The stem turns a burette valve's soft rotor and passes a spring's 80 N on to it. From the rotor's back face: the rotor, 14 mm across in a 14.1 mm bore, has a slot 2.05 mm wide and 2 mm deep, centred 1 mm off the axis. A cover starts at 15 mm and has a 6.2 mm bore; against it rests the spring, 8.5 mm long when fitted, and then a thrust bearing of 6 × 12 × 4.5 mm. From 17.7 to 19.8 mm the cover has a square stop in one quadrant, its faces 1.15 mm from the axis, that must limit the turn to little over 90 degrees. At 0 and at 90 degrees the rotor's slot lies parallel to one of these faces, and off the axis toward the stop. The motor's coupling has a slot 2.8 mm wide and 7.4 mm long, from 21.3 to 25.8 mm. Torque reaches 150 N mm, drips of dilute acid are possible, and 1,500 are made a year.

Spring, bearing and cover leave 15 − 8.5 − 4.5 = 2 mm for a head on the rotor. I make it 13.6 mm across, so that it presses on nearly the whole back of the soft rotor. The rest is a 6 mm shaft that fits the bearing. Stainless 316 resists the drips; the part is turned, then its flats are milled in line.

The key under the head is 2 mm thick and 1.7 mm long. It stops 0.3 mm above the slot's floor, so the head and not the key carries the 80 N. It lies 1 mm off centre to match.

The far end is a tang 2 mm thick that ends at 25.5 mm, 0.3 mm short of the coupling's slot floor. At 150 N mm its torsional stress is about 25 MPa. One of its flats, the one on the side to which the key is offset, is 8.3 mm long instead of 5.5, so it reaches down beside the cover's stop and meets it at both ends of the turn. No extra pin is needed.

CAD program (OpenSCAD, mm):

```openscad
// Valve stem.

$fn = 96;
eps = 0.01;

SIDES = [-1, 1];
FLANGE_Y = [-26, 31];
TANG_T = 2;
TANG_END = 36.5;
VALVE_Y = [-8, 26];
SEAT_Y = 5;
ROTOR_D = 14;
ROTOR_T = 6;
STEM_D = 6;

KEY_DEEP = 2;
KEY_OFF = 1;
STEM_Y = SEAT_Y + ROTOR_T;
STEM_HEAD = 2;
KEY_L = KEY_DEEP - 0.3;
STEM_L = TANG_END - STEM_Y;
TANG_L = TANG_END - FLANGE_Y[1];
STOP_Y = VALVE_Y[1] + 2.7;
STOP_FLAT_L = TANG_END - STOP_Y + 0.5;
VALVE_STEM = [
    [0, -KEY_L],
    [ROTOR_D / 2 - 0.2, -KEY_L],
    [ROTOR_D / 2 - 0.2, STEM_HEAD],
    [STEM_D / 2, STEM_HEAD],
    [STEM_D / 2, STEM_L - 0.5],
    [STEM_D / 2 - 0.5, STEM_L],
    [0, STEM_L]
];

// A box between pairs of coordinates.
module block(x, y, z) {
    translate([min(x), min(y), min(z)])
        cube([abs(x[1] - x[0]), abs(y[1] - y[0]), abs(z[1] - z[0])]);
}

module stem() {
    difference() {
        rotate_extrude() polygon(VALVE_STEM);
        for (s = SIDES) {
            flat = s < 0 ? TANG_L : STOP_FLAT_L;
            block([KEY_OFF + s * TANG_T / 2, s * 10], [-10, 10], [-KEY_L - eps, 0]);
            block([s * TANG_T / 2, s * 10], [-10, 10], [STEM_L - flat, STEM_L + eps]);
        }
    }
}

stem();
```
